- Job: floor and both sides of a small tracked robot's hull. It carries axles, batteries and the main board.
- Datum: robot's centre at floor level, y lengthwise, z up, mm.
- Outer side faces at x = ±115, underside at z = 56. A 5 mm frame lies on top at z = 139, and 2 mm plates close the ends at y = ±253. Both are 5052 aluminium, joined for good and watertight.
- Side at +x, as (y, z): a 34.95 motor pilot passes through at (210, 100), with four M5 on a 56 circle at 45°. Idler: M5 at y -228 and -202, z 71 and 129. Tensioner: M5 at (-170, 88) and (-170, 112). Battery pod: M4 nuts at y ±92, z 79 and 113, and a 16 mm grommet at (94, 96). The -x side has the same pattern turned half round.
- Floor: six M3 board standoffs at x -80, 0, 80 and y 33, 163.
- Load: 224 N belt pull, 69 mm outside each side face.
- Rain and grit. 150 a year.

The tub must be watertight and carry four axles on flat, parallel sides. One U of 3 mm sheet does this with no seam along the floor. 5052-H32 bends without cracking at an inside radius of 3 mm and welds to the frame and end plates, which are the same alloy.

All openings lie in flat areas, so they can be cut before bending. The lowest side hole ends 6 mm above the bend. The axle opening is 35.2, so that the motor's pilot passes freely and the sheet doesn't have to centre it. The M5 holes are 5.5, which leaves room for bending error.

The pod's nuts are pressed into 5.4 holes and the board's standoffs into 4.2 holes, because 3 mm of soft sheet holds a cut thread poorly. Both sides carry one pattern, turned half round, so left and right axle sets are alike. The top edges stay plain. The frame stiffens them.

The part in CadQuery (millimetres):

```python
"""Hull pan."""

import math
import cadquery as cq

WHEELBASE = 420
AXLE_Z = 100
CARRIER_PCD = 56
TENSION_IN = 4
TENSION_OUT = 14
TENSION_Y = 170
TENSION_SCREWS = [(0, -12), (0, 12)]
IDLER_SLOTS, IDLER_PLATE_X = [(s * 13, t * 29) for s in (-1, 1) for t in (-1, 1)], (TENSION_IN - TENSION_OUT) / 2
IDLER_SCREWS = [(IDLER_PLATE_X + x, y) for x, y in IDLER_SLOTS]
HULL_X, HULL_Y, HULL_Z, HULL_T = 115, 255, 56, 3  # half width, half length, underside, sheet
RIM_Z = 139
BULKHEAD_T = 2
TUB_Y = HULL_Y - BULKHEAD_T
POD_Z = 96
POD_SCREWS = [(s * 92, t * 17) for s in (-1, 1) for t in (-1, 1)]
POD_WIRE_HOLE = (94, 0)
MAIN_BOARD_Y = 98
MAIN_BOARD_SCREWS = [(x, y) for x in (-80, 0, 80) for y in (-65, 65)]
CLEAR = {2: 2.4, 2.5: 2.9, 3: 3.4, 4: 4.5, 5: 5.5, 6: 6.6}
CLINCH = {3: (4.2, 6.3, 1.5), 4: (5.4, 7.9, 2)}  # hole, body and height of a self-clinching nut


def ring(diameter, count, first=0):
    return [(diameter / 2 * math.cos(a), diameter / 2 * math.sin(a)) for a in (math.radians(first + 360 * k / count) for k in range(count))]


def shift(pattern, dx, dy):
    return [(x + dx, y + dy) for x, y in pattern]


def hull_block(inset):
    """The hull's cross-section, inset from its outside, over the length of the tub."""
    z = HULL_Z + inset
    return (
        cq.Workplane("XY", origin=(0, 0, z))
        .box(2 * (HULL_X - inset), 2 * TUB_Y, RIM_Z - z, centered=(True, True, False))
        .edges("|Y and <Z")
        .fillet(2 * HULL_T - inset)
    )


def hull_side_openings():
    """What is cut out of the left side, drawn in (y, z)."""
    return (
        cq.Workplane("YZ", origin=(HULL_X, 0, 0))
        .pushPoints([(WHEELBASE / 2, AXLE_Z)])
        .circle(35.2 / 2)
        .pushPoints(
            shift(ring(CARRIER_PCD, 4, 45), WHEELBASE / 2, AXLE_Z)
            + shift(IDLER_SCREWS, -WHEELBASE / 2, AXLE_Z)
            + shift(TENSION_SCREWS, -TENSION_Y, AXLE_Z)
        )
        .circle(CLEAR[5] / 2)
        .pushPoints(shift([POD_WIRE_HOLE], 0, POD_Z))
        .circle(8)
        .pushPoints(shift(POD_SCREWS, 0, POD_Z))
        .circle(CLINCH[4][0] / 2)
        .extrude(HULL_T, both=True)
    )


left = hull_side_openings()
right = left.rotate((0, 0, 0), (0, 0, 1), 180)
board_holes = (
    cq.Workplane("XY", origin=(0, 0, HULL_Z))
    .pushPoints(shift(MAIN_BOARD_SCREWS, 0, MAIN_BOARD_Y))
    .circle(4.2 / 2)
    .extrude(HULL_T)
)

pan = hull_block(0).cut(hull_block(HULL_T)).cut(left).cut(right).cut(board_holes)

result = pan
```
